- Stands on the upper end of a pole-mounted fuse cutout. It backs the line terminal and carries the arc chute's mounting plate.
- Datum: the insulator's axis and the top face of its upper tongue.
- Below it: a hood whose top is 3.5 mm up. An M8 carriage bolt passes through both, 65.5 mm out, with its head on this part.
- Terminal: an M8 carriage bolt 53 mm up, pointing back. Behind this part, from 35 mm out, lie a 1.5 mm copper strap and a line clamp 23 mm high, with a round 9 mm hole. A lip on the clamp hooks past one edge, 14.3 mm from the centre plane, and must stop it turning.
- Both bolts have an 8 mm square neck, 5 mm long.
- Chute plate: lies on top, two 4 mm rivets 97 mm out, 5.5 mm either side of centre.
- Load: the chute's weight. Load-break current also passes, for a fraction of a second.
- Outdoors, 20,000 a year.

Both jobs need a flat seat, one level and one upright, so an L bent from one strip does it. I stamp it from S235 and galvanise it. The copper strap behind carries the steady current, so steel will do for the short switching current.

The terminal bolt sets the least thickness. Its square neck is 5 mm long. At 4 mm, plus 1.5 mm of copper, the neck stays inside. With 3 mm it would stand 0.5 mm proud and hold the clamp off the copper, because its corners do not enter the round hole.

Square 9 mm holes keep both bolts from turning, so each is tightened from the nut side alone.

The strip is 28 mm wide, which leaves the clamp's lip 0.3 mm of play at the edge. It rises to 69 mm and so backs the full height of the clamp. The bend is 8 mm inside, twice the thickness.

CAD program (CadQuery, mm):

```python
"""Upright."""

import cadquery as cq

BAR_W = 28
BOLT_X = 65.5
BRACKET_T, COPPER_T, HOOD_T = 4, 1.5, 2
SQUARE_HOLE = 9
RIVET_PLAY = 0.2
UPRIGHT_X, UPRIGHT_H, TOP_TERMINAL = 37, 69, 53
PLATE_RIVETS = [(97, -5.5), (97, 5.5)]  # through chute plate, upright and hood
HOOD_TOP = COPPER_T + HOOD_T
CHUTE = cq.Vector(106, -32, 455)


def bent_strip(x, top, level, end, bend_r, t, width, corner_r):
    """A strip whose middle line lies in XZ, with rounded corners at its ends."""
    outer_r, inner_r = bend_r + t / 2, bend_r - t / 2
    return (
        cq.Workplane("XZ")
        .moveTo(x - t / 2, top)
        .lineTo(x - t / 2, level + bend_r)
        .tangentArcPoint((outer_r, -outer_r))
        .lineTo(end, level - t / 2)
        .lineTo(end, level + t / 2)
        .lineTo(x + bend_r, level + t / 2)
        .tangentArcPoint((-inner_r, inner_r))
        .lineTo(x + t / 2, top)
        .close()
        .extrude(width / 2, both=True)
        .edges("(|X and >Z) or (|Z and >X)")
        .fillet(corner_r)
    )


def square_hole(plane, origin):
    """For the neck of an M8 carriage bolt, DIN 603."""
    profile = cq.Sketch().rect(SQUARE_HOLE, SQUARE_HOLE).vertices().fillet(0.75)
    return cq.Workplane(plane, origin=origin).placeSketch(profile).extrude(BRACKET_T, both=True)


level = HOOD_TOP + BRACKET_T / 2
rivet_holes = (
    cq.Workplane("XY")
    .pushPoints(PLATE_RIVETS)
    .circle((4 + RIVET_PLAY) / 2)
    .extrude(level + BRACKET_T)
)
upright = (
    bent_strip(UPRIGHT_X, UPRIGHT_H, level, CHUTE.x, 10, BRACKET_T, BAR_W, 3)
    .cut(square_hole("XY", (BOLT_X, 0, level)))
    .cut(square_hole("YZ", (UPRIGHT_X, 0, TOP_TERMINAL)))
    .cut(rivet_holes)
)

result = upright
```
